Tenoning cutters are stacked on an upright spindle and clamped from above. Two of these nuts do it, the second locking the first.

- Datum: the top face of the uppermost spacer, which is 40 mm outside with a 30 mm bore.
- The spindle's thread is M24 x 1.5, right-hand, and runs from 1 to 34 mm above that face. Both nuts must fit on it.
- A guard lid lies 42 mm above the face.
- A hand spanner tightens them to about 60 N·m (assumed), at every change of cutters.
- Some cutters have no drive bolts. Friction on their seat, 30 to 76 mm in diameter, must then carry 18 N·m.
- The spindle turns at 4750 rpm in wood dust.
- 120 a year.

Clamping force comes first. At 60 N·m an M24 thread gives about 60 / (0.2 x 0.024) = 12.5 kN. With an assumed friction of 0.15 at a mean radius of 26.5 mm, that holds 50 N·m, against the 18 N·m asked.

Each nut is 16 mm high, so the pair takes 32 mm and leaves 2 mm of the thread standing out. The outside is 40 mm, the same as the spacer it presses on.

It is turned and threaded from round bar, then two flats are milled 36 mm apart. Being opposite, they keep the nut in balance at 4750 rpm, and they run its full height. Each flat is only 17 mm wide, so the spanner bears on its edges with about 60 / 0.017 = 3.5 kN. C45 stands that better than mild steel over years of cutter changes.

CAD program (FreeCAD, mm):

```python
"""Spindle nut."""

import FreeCAD as App
import Part
from FreeCAD import Vector

ARBOR_THREAD = 24
SPACER_D = 40
SPINDLE_NUT_H = 16
SPINDLE_NUT_FLATS = 36


def turned(points):
    """A profile of (diameter, z) points revolved about z."""
    corners = [Vector(d / 2, 0, z) for d, z in points]
    profile = Part.Face(Part.makePolygon(corners + corners[:1]))
    return profile.revolve(Vector(0, 0, 0), Vector(0, 0, 1), 360)


def ends_broken(d, span, edge):
    """(diameter, z) of a round with both ends chamfered; a negative edge gives a bore."""
    return [(d - 2 * edge, span[0]), (d, span[0] + abs(edge)), (d, span[1] - abs(edge)), (d - 2 * edge, span[1])]


span = (0, SPINDLE_NUT_H)
outside = ends_broken(SPACER_D, span, 1)
inside = ends_broken(ARBOR_THREAD, span, -0.5)
nut = turned(outside + inside[::-1])

# Spanner flats
across_flats = Part.makeBox(
    SPINDLE_NUT_FLATS, 2 * SPACER_D, SPINDLE_NUT_H, Vector(-SPINDLE_NUT_FLATS / 2, -SPACER_D, 0)
)
result = nut.common(across_flats).removeSplitter()
Part.show(result)
```
